Where a robot's arm tube bolts to a joint housing, a 7 mm wide gap runs round the outside, and it has to be closed against hose jets and frying oil. Nothing moves here.

Take the shoulder on the tube's collar as datum. It is flat and 116 mm across. From it a 105 mm seat runs 3.7 mm toward the housing. The housing's own 105 mm spigot continues that seat after a 0.3 mm gap. The housing's face stands 7 mm from the shoulder. It has an open groove from 105 to 110 mm diameter, so only the land from 110 to 116 mm can seal. Eight M6 bolts pull the joint together until metal meets metal elsewhere, so the 7 mm is fixed.

The piece is slipped over the collar before assembly and must stay there while the arm is handled. 900 a year.

A fixed gap and strong bolts mean that a plain squeezed band will seal, with no lip. It is compression moulded in food-grade FKM.

Its bore is 103.5 mm on a 105 mm seat, and it grips the collar by its own stretch, without adhesive. A moulded rubber bore of this size is commonly held only to ±0.7 mm, so with a bore of 104.5 mm some bands would come out at up to 105.2 mm and sit loose. At 103.5 mm even the largest is 0.8 mm under its seat. The bore's edge at the crowned end has a 1 mm chamfer, to lead in the housing's spigot. Until the bolts squeeze it, the band reaches 4.7 mm past the collar's seat, and there it can shrink back toward its moulded size. A 0.5 mm chamfer would leave that mouth at 104.4 mm, under the 105 mm spigot; this one opens it to 105.4 mm. On the smallest band, with a bore of 102.8 mm, the mouth is moulded at 104.7 mm. To clear the spigot it must keep 0.3 mm of the 2.2 mm by which the seat stretches that band, and so close to the seat it keeps most of it.

The back is flat on the shoulder. The other end is crowned: from 7 mm at the bore, where the chamfer takes off the edge, it rises to 8.4 mm between 111 and 113 mm diameter as moulded. Stretched onto the seat, the crest stands at about 112.4 to 114.4 mm. That crest meets the middle of the housing's land and misses the open groove.

When the bolts close the gap to 7 mm, the crest gives up 1.4 mm, about 17% of its height. Toward the outer edge the band falls away to 6.2 mm, but that corner has room for little of the displaced rubber. Most of it goes into the housing's open groove, which is 2.5 mm deep, and out at the free rim. The outside is moulded at 115.4 mm, 0.3 mm inside the shoulder's edge all round. Stretched onto its seat it stands about 0.4 mm proud, and the squeeze pushes it out a little further.

The part in OpenSCAD (millimetres):

```openscad
/* Large seam band. Sits on a collar with its flat back on the shoulder; the port's bolts press the housing against its crowned end. */

$fn = 360;

STRETCH = 1.5;  // a band at a fixed seam is this much under its seat,
SQUEEZE = 0.2;  // and this share longer than its gap
RING_GROOVE = 2.5;

barrel = 116;
band = 7;  // the ring at a fixed seam
spigot = 105;

// Diameters as moulded: on its seat the whole band grows by about STRETCH.
bore = spigot - STRETCH;
d = barrel + 0.9 - STRETCH;
middle = (spigot + barrel) / 2 + RING_GROOVE + 0.5 - STRETCH;
crest = (1 + SQUEEZE) * band;

// The chamfer leads in the housing's spigot.
lead = 1;  // measured along both faces
slope = [(middle - 1 - bore) / 2, crest - band];

rotate_extrude()
    polygon([
        [bore / 2, 0],
        [d / 2, 0],
        [d / 2, band - 0.8],
        [(middle + 1) / 2, crest],
        [(middle - 1) / 2, crest],
        [bore / 2, band] + lead * slope / norm(slope),
        [bore / 2, band - lead]
    ]);
```
